Outer half of the right upper arm's skin on a companion robot; 10,000 a year, white.

Dimensions in mm from the shoulder ball's centre, x outward, y rearward, z up. The ball is 48 across; this skin owns its middle band, 28 wide, and caps turn on both sides of it. Under the caps turn the cheeks of the shoulder's fork, from y ±14.5 outward. A horn, 9.9 across its corners, and an 8 mm idler reach from them through the band's flanks, on the y axis, to the servo in the arm. The inner cover meets it at x 3. That cover brings three hooks, at (y ±12.6, z 11) and (y 19, z -40), which catch 5.5 beyond the seam.

Inside is a rigid link: a frame 6.8 thick with its edge at x 8.3, and a cheek with its outer face at x 25.5 and a 2.5 hole at z -40. Two stop fingers of the link, 3 square at their tips, stick out to y ±16.3 at x 10.4 to 13.4, z 3.4 to 6.4. The forearm's round tongue, radius 17.5 and 28 wide, is centred on x 8, z -52; its axis lies along x. The forearm bends forward by up to 80°. The arm's leads, up to 2.2 thick, come through the band from the body's side; as the arm lifts to 100° they sweep over the band's top to about x 4.

Someone may lean on the arm with 25 N, downward. Our moulds have slides, no lifters.

The 25 N must pass into the link and not into the hooks. A 2.35 mm peg on a boss enters the cheek's hole. Even if it took everything, 25 N over 4.3 mm² is 6 MPa of shear. Halfway along the 2.5 mm that the peg reaches in, the load also bends it: 31 N mm over 1.27 mm³ is 25 MPa, and ABS yields at about 40. A post straddles the 6.8 mm frame and keeps the band centred.

ABS, injection moulded with a 1.6 mm wall, is enough for the skin. Three windows go right through for the inner cover's hooks, so slides can form them. Two of them hide under the caps.

Slots with 0.3 mm play let the cover slide on over the stop fingers. The tongue's slot clears it by 0.6 mm and opens at 3° toward the seam, so that the two steel halves close without scraping. Where the slot and the cap's recess would thin the wall to a feather, it is cut back to a square edge.

The model, in CadQuery:

```python
"""Right outer arm cover. It is drawn as the left one, with x outward, and mirrored at the end, so that outward is -x in the result."""

import math
import cadquery as cq

ELBOW_OUT, ELBOW_DOWN = 8, 52  # from the ball's centre
ARM_WALL = 1.6
DRAFT = 0.75
ROOT_R = ARM_WALL / 2  # inside corners between thin walls
SNAP_PLAY = 0.2
ARM_SEAM = 3  # between inner and outer upper arm cover
UPPER_ARM = ((-74, -19, 19, -11.5, 27.5, 2.8, 2.6), (-52, -20.5, 20.5, -13.7, 29.7, 2.8, 2.7), (-38, -20.7, 20.7, -13.7, 30, 2.8, 2.7), (-22, -19.3, 19.3, -12.5, 29, 2.8, 2.5),
             (-8, -16, 16, -10, 26.3, 2.6, 2.4), (4, -10, 10, -6, 22, 2.4, 2.2))
LUG_Z = -7.5
JAW = 14.5
JAW_T = 3
SERVO_INSET = 3.6  # top face from the cheek
HUB_HOLE = 11.4
BALL_R, BAND, CAP_GAP_R = 24, 14, 20.4
TONGUE_R, ELBOW_GAP, BEVEL = 17.5, 0.6, 42
SLOT_LEAN = 3  # the tongue's slot widens toward the covers' seam
FINGER_X = (10.4, 13.4)
FINGER_Z = (3.4, 6.4)
LOCATOR_Z, LOCATOR_D = -40, 2.5  # pegs of the upper arm covers


def tan(degrees):
    return math.tan(math.radians(degrees))


def prism(plane, points, length, draft=0):
    """A polygon on the plane, drawn along its normal and narrowing by the draft."""
    return cq.Workplane(plane).polyline(points).close().extrude(length, taper=draft)


def rib(xs, ys, zs, way="+z", draft=DRAFT):
    """A block that has these sizes at its tip, which points along way, and grows toward its root."""
    spans, k, sign = [sorted(v) for v in (xs, ys, zs)], "xyz".index(way[1]), int(way[0] + "1")
    length, root = spans[k][1] - spans[k][0], [sum(s) / 2 for s in spans]
    root[k], grow = spans[k][sign < 0], length * tan(draft)
    u, v = (spans[i % 3][1] - spans[i % 3][0] + 2 * grow for i in (k + 1, k + 2))
    x_dir = tuple(float(i == (k + 1) % 3) for i in range(3))
    normal = tuple(float(sign * (i == k)) for i in range(3))
    return cq.Workplane(cq.Plane(tuple(root), x_dir, normal)).rect(u, v).extrude(length, taper=draft)


def block(xs, ys, zs):
    return rib(xs, ys, zs, draft=0)


def span(middle, size):
    return middle - size / 2, middle + size / 2


def peg(root, tip, d, draft=DRAFT):
    """A round boss or cored hole of diameter d at its tip, growing toward its root."""
    root = cq.Vector(*root)
    way = cq.Vector(*tip) - root
    if draft:
        solid = cq.Solid.makeCone(d / 2 + way.Length * tan(draft), d / 2, way.Length, root, way)
    else:
        solid = cq.Solid.makeCylinder(d / 2, way.Length, root, way)
    return cq.Workplane(obj=solid)


def pin(a, b, d):
    return peg(a, b, d, 0)


def outline(z, x0, x1, y1, behind, mid, lean):
    """The outer half of a rounded outline at height z, widest at y = mid, leaning in from there for draft, and run a little past mid."""
    x, half, deep, steps = (x0 + x1) / 2, (x1 - x0) / 2, y1 - mid, 14
    inward = min(lean * abs(deep), 0.6 * half)
    turns = [k * math.pi / 400 for k in range(401)]
    rise = [math.sin(t) ** (2 / behind) if 0 < k < 400 else 0 for k, t in enumerate(turns)]
    fine = [cq.Vector(x + (half - inward * r) * math.copysign(abs(math.cos(t)) ** (2 / behind), math.cos(t)), mid + deep * r, z) for t, r in zip(turns, rise)]
    run = [0]
    for a, b in zip(fine, fine[1:]):
        run.append(run[-1] + (b - a).Length)
    points = [fine[0]]
    for k in range(1, steps):
        s = run[-1] * k / steps
        i = sum(r <= s for r in run) - 1
        points.append(fine[i] + (fine[i + 1] - fine[i]) * ((s - run[i]) / (run[i + 1] - run[i])))
    points.append(fine[-1])
    ways = [cq.Vector(-inward, way * deep, 0).normalized() * (run[-1] / steps) for way in (1, -1)]
    points = [points[0] - ways[0], *points, points[-1] + ways[1]]
    curve = cq.Edge.makeSpline(points, tangents=ways, parameters=[float(k) for k in range(len(points))], scale=False)
    return cq.Wire.assembleEdges([curve, cq.Edge.makeLine(points[-1], points[0])])


def even(rows, count):
    """Rows at even steps, on curves that pass through the given ones and never overshoot them."""
    steps = [math.hypot(b[0] - a[0], max(abs(v - u) for u, v in zip(a[1:5], b[1:5]))) for a, b in zip(rows, rows[1:])]
    rates = [[(v - u) / h for u, v in zip(a, b)] for a, b, h in zip(rows, rows[1:], steps)]
    slopes = [rates[0], *([2 * p * q / (p + q) if p * q > 0 else 0 for p, q in zip(a, b)] for a, b in zip(rates, rates[1:])), rates[-1]]
    out = []
    for i in range(count):
        s, k = i * sum(steps) / (count - 1), 0
        while k < len(steps) - 1 and s > steps[k]:
            s, k = s - steps[k], k + 1
        t, h = s / steps[k], steps[k]
        out.append([(1 + 2 * t) * (1 - t) ** 2 * a + t * (1 - t) ** 2 * h * p + t * t * (3 - 2 * t) * b + t * t * (t - 1) * h * q
                    for a, b, p, q in zip(rows[k], rows[k + 1], slopes[k], slopes[k + 1])])
    return out


def skin(rows, wall, mid, draft=1.5, count=8):
    """A smooth solid along z through the rows; with wall, the room that far inside it."""
    rows, wires, outward = even(rows, count), [], (-1, 1, -1, 1)
    for k, (z, *sides, _, behind) in enumerate(rows):
        a, b = rows[max(k - 1, 0)], rows[min(k + 1, count - 1)]
        slopes = [(b[i] - a[i]) / (b[0] - a[0]) * way for i, way in enumerate(outward, 1)]
        shift = wall * math.sin(math.atan(sum(slopes) / 4))
        sides = [v - way * (wall * math.hypot(1, s) - shift * s) for v, s, way in zip(sides, slopes, outward)]
        lean = tan(draft) * min(math.hypot(1, max(map(abs, slopes[:2]))), 4)
        wires.append(outline(z + shift, sides[0], sides[1], sides[3], behind, mid, lean))
    return cq.Workplane(obj=cq.Solid.makeLoft(wires))


def latch_window(at, reach, width, lean=0, out=4):
    """The window that takes the barb; the shop's moulds have no lifters for blind catches"""
    return (
        cq.Workplane(at)
        .workplane(offset=reach - SNAP_PLAY)
        .center(-0.7 - lean, 0)
        .box(out + 0.7 + lean, width + 0.6, 2.3 + SNAP_PLAY, centered=(False, True, False))
    )


SERVO_TOP = JAW - SERVO_INSET
LINK_HALF = SERVO_TOP + LUG_Z  # the lugs lie on the elbow link


def upper_arm_form(wall=0):
    """The outside of the outer cover, or the room in it."""
    limb = skin(UPPER_ARM, wall, ARM_SEAM).rotate((0, 0, 0), (0, 0, 1), -90)
    start, inset = ARM_SEAM - 6, wall + 0.2
    corner = (inset * (1 / math.cos(math.radians(BEVEL)) - 1) / tan(BEVEL), inset)
    above = [(y, z - ELBOW_DOWN) for y, z in (corner, (30, inset), (30, 70), (-30, 70), (-30, corner[1] + (30 + corner[0]) * tan(BEVEL)))]
    keep = prism(cq.Plane((start, 0, 0), (0, 1, 0), (1, 0, 0)), above, 40, DRAFT).union(
        peg((start, 0, -ELBOW_DOWN), (start + 40, 0, -ELBOW_DOWN), 2 * (TONGUE_R - wall - 0.5))
    )
    limb = limb.intersect(keep)
    band = cq.Workplane(obj=cq.Solid.makeSphere(BALL_R - wall, cq.Vector(0, 0, 0), cq.Vector(0, 1, 0), -90, 90, 360))
    if not wall:
        return limb.union(band)
    inside = BAND - wall * 0.875
    slab = rib((start, start + 40), span(0, 2 * inside - 0.9), (-8.5, 30), "+x")
    band = (
        band.intersect(rib((start, start + 40), span(0, 2 * inside - 0.9), (-30, 30), "+x"))
        .edges("%CIRCLE")
        .filter(lambda edge: abs(edge.Center().y) > inside / 2)
        .fillet(ROOT_R)
    )
    return limb.intersect(slab.union(rib((start, start + 40), (-30, 30), (-80, -8), "+x"))).union(band)


def cap_rooms(out=12):
    """Where the caps and the fork's cheeks turn, and the holes for horn and idler."""
    return [
        peg((0, s * (BAND + out), 0), (0, s * BAND, 0), 2 * CAP_GAP_R, 2).union(pin((0, s * (BAND + 1), 0), (0, s * (BAND - 2.5), 0), HUB_HOLE))
        for s in (1, -1)
    ]


def flank_windows():
    """Under the caps, the outer cover's flanks end in a square edge before the limb's wall thins them out"""
    edge = [(ARM_SEAM - 1, -7.4), (11.7, -7.5), (18, -12.8), (ARM_SEAM - 1, -24)]
    window = prism(cq.Plane((0, 20, 0), (1, 0, 0), (0, -1, 0)), edge, 40).intersect(pin((0, -20, 0), (0, 20, 0), 2 * CAP_GAP_R))
    return [window.intersect(block((0, 30), (s * (BAND - 2), s * (BAND + 0.5)), (-30, 0))) for s in (1, -1)]


def finger_slots():
    """The outer cover's flanks slide over the elbow link's fingers"""
    play = 0.3
    slot = rib((ARM_SEAM - 1, FINGER_X[1] + play), (-20, 20), (FINGER_Z[0] - play, FINGER_Z[1] + play), "+x")
    return [slot.intersect(block((0, 30), (s * (BAND - 2), s * (BAND + 0.5)), (0, 30))) for s in (1, -1)]


def elbow_land():
    """Behind the elbow, the outer cover's wall ends square before the tongue's slot thins it out"""
    return (
        cq.Workplane(cq.Plane((0, 22, -ELBOW_DOWN), (1, 0, 0), (0, -1, 0)))
        .moveTo(ELBOW_OUT + JAW, 7.3)
        .threePointArc((18.4, 4.6), (15.4, -0.5))
        .lineTo(ELBOW_OUT + JAW, -0.5)
        .close()
        .extrude(5.4)
    )


def upper_arm_slots():
    """The slot for the elbow's tongue, and the one in the band through which the lead sweeps."""
    return [
        peg((ARM_SEAM - 1, 0, -ELBOW_DOWN), (ELBOW_OUT + JAW, 0, -ELBOW_DOWN), 2 * (TONGUE_R + ELBOW_GAP), SLOT_LEAN),
        rib((ARM_SEAM - 1, 7), span(0, 2.8), (18, 26), "+x"),
    ]


ARM_LATCHES = [(cq.Plane((ARM_SEAM, s * (BAND - 1.45), 11), (0, s, 0), (1, 0, 0)), 5.5, 4.5, 0.05) for s in (1, -1)] + [(cq.Plane((ARM_SEAM, 19.05, -40), (0, 1, 0), (1, 0, 0)), 5.5, 4.5, 0.35)]


def upper_arm_cover():
    cheek = ELBOW_OUT + JAW + JAW_T
    # a post that straddles the elbow link
    post = rib((6.5, 30), (-5, 5), span(2, 1), "-x").cut(rib((0, 8.35), span(0, 2 * LINK_HALF + 0.05), (-1, 5), "+x"))
    room = (
        upper_arm_form(ARM_WALL)
        .cut(peg((40, 0, LOCATOR_Z), (cheek + 0.02, 0, LOCATOR_Z), 3.6))
        .cut(peg((cheek + 1, 0, LOCATOR_Z), (cheek - 2.5, 0, LOCATOR_Z), LOCATOR_D - 0.15))
        .cut(post)
    )
    cover = upper_arm_form().intersect(block((ARM_SEAM, 50), (-50, 50), (-100, 50))).cut(room)
    windows = [latch_window(*snap) for snap in ARM_LATCHES]
    for opening in [*cap_rooms(), *upper_arm_slots(), *windows, *flank_windows(), *finger_slots(), elbow_land()]:
        cover = cover.cut(opening)
    return cover


part = upper_arm_cover()

result = part.mirror("YZ")
```
